Design the endless track for one side of a pool cleaning robot that climbs tiled walls. It runs on two equal wheels 200 mm apart, with axles 83 mm above the floor. Each wheel has a rim radius of 74.3 mm and two rows of 68 teeth 3 mm deep, half a pitch apart. Between the rows a ridge 3 mm wide runs round at rim height. The gaps between the teeth are 4.0 mm wide at the rim and 2.6 mm at the root, and the rim reaches at least 18 mm to each side of the ridge's middle.

The centres are fixed and nothing else tensions the track. The front wheel drives with 3.4 N m, or 7 N m at a stall. The robot weighs 78 N on land, shared by two tracks. Neighbouring covers leave a radius of 84 mm free about each axle. Chlorinated water, grit and sun are normal. With two per robot, 40,000 are needed yearly.

With fixed centres the track must be its own spring, so it is elastic TPU, moulded endless without a joint to fail. Its band is 3.3 mm thick and 36 mm wide. Free, it measures 871.6 mm along its middle against 877.2 mm on the wheels. The stretch of 0.65% gives about 20 N.

It has two rows of 125 teeth, 2.8 mm high, which match the wheels' 7.02 mm pitch once stretched. The rows have 3.6 mm between them, where the wheel's ridge runs and guides the track both ways. The rows are half a pitch apart, so the mould reaches each from its own side without slides.

At a stall the pull is 7 / 0.076 = 92 N. The slack run does go loose then, so the tight run carries this pull alone: 92 / (36 × 3.3) = 0.8 MPa, which is low. The slack run is loose already from about 2 × 20 = 40 N, less than the rated 3.4 / 0.076 = 45 N, and tooth jump has to be tested at both loads.

Outside are 62 lugs, 5.6 mm high and bevelled at their ends.

The model, in CadQuery:

```python
"""Track. Lies in the plane z = 0 with its wheels on the x axis."""

import math
import cadquery as cq

AXLE_Y, AXLE_Z = 100, 83
TRACK_W = 36
LUGS, LUG_H, LUG_BEVEL, TRACK_T, TRACK_TOOTH_H = 62, 5.6, 2.5, 3.3, 2.8
TRACK_TEETH = 125
TRACK_SHORT = 1.1
TRACK_R, TRACK_END = AXLE_Z - LUG_H - TRACK_T, AXLE_Y - TRACK_SHORT
RIDGE_W = 3
RIDGE_PLAY = 0.6


def turn(angle):
    return cq.Location((0, 0, 0), (0, 0, 1), angle)


def track_station(k):
    """A frame on the track's inner face, k teeth along it: x outward, y along. The pitch is even along the middle of the band."""
    wrap = math.pi * (TRACK_R + TRACK_T / 2)
    half = wrap + 2 * TRACK_END
    turns, along = divmod(2 * half * k / TRACK_TEETH + wrap / 2, half)
    on_wheel = min(along, wrap)
    return turn(180 * turns) * cq.Location((TRACK_END + on_wheel - along, 0, 0)) * turn(180 * on_wheel / wrap - 90) * cq.Location((TRACK_R, 0, 0))


def slot(radius):
    return cq.Workplane("XY").slot2D(2 * (TRACK_END + radius), 2 * radius).extrude(TRACK_W)


def along_track(profile, width, stations):
    bar = cq.Workplane("XY").polyline(profile).close().extrude(width).val()
    return cq.Workplane("XY").pushPoints(stations).eachpoint(lambda loc: bar.moved(loc))


TRACK_ROW_W = (TRACK_W - RIDGE_W - RIDGE_PLAY) / 2  # of each row of teeth; the rows are half a pitch apart, so that both draw from the mould
TRACK_TOOTH = [(-TRACK_TOOTH_H, -1.05), (0.4, -1.65), (0.4, 1.65), (-TRACK_TOOTH_H, 1.05)]
TRACK_LUG = [(TRACK_T - 0.4, -2.7), (TRACK_T + LUG_H, -1.4), (TRACK_T + LUG_H, 1.4), (TRACK_T - 0.4, 2.7)]

track = slot(TRACK_R + TRACK_T).cut(slot(TRACK_R))
track = track.union(along_track(TRACK_LUG, TRACK_W, [track_station(k * TRACK_TEETH / LUGS + 1) for k in range(LUGS)]))
track = track.intersect(slot(AXLE_Z + 1).faces("|Z").edges().chamfer(LUG_BEVEL + 1))  # bevels the lugs' ends
for level, stagger in ((0, 0.5), (TRACK_W - TRACK_ROW_W, 0)):
    teeth = along_track(TRACK_TOOTH, TRACK_ROW_W, [track_station(k + stagger) for k in range(TRACK_TEETH)])
    track = track.union(teeth.translate((0, 0, level)))

result = track
```
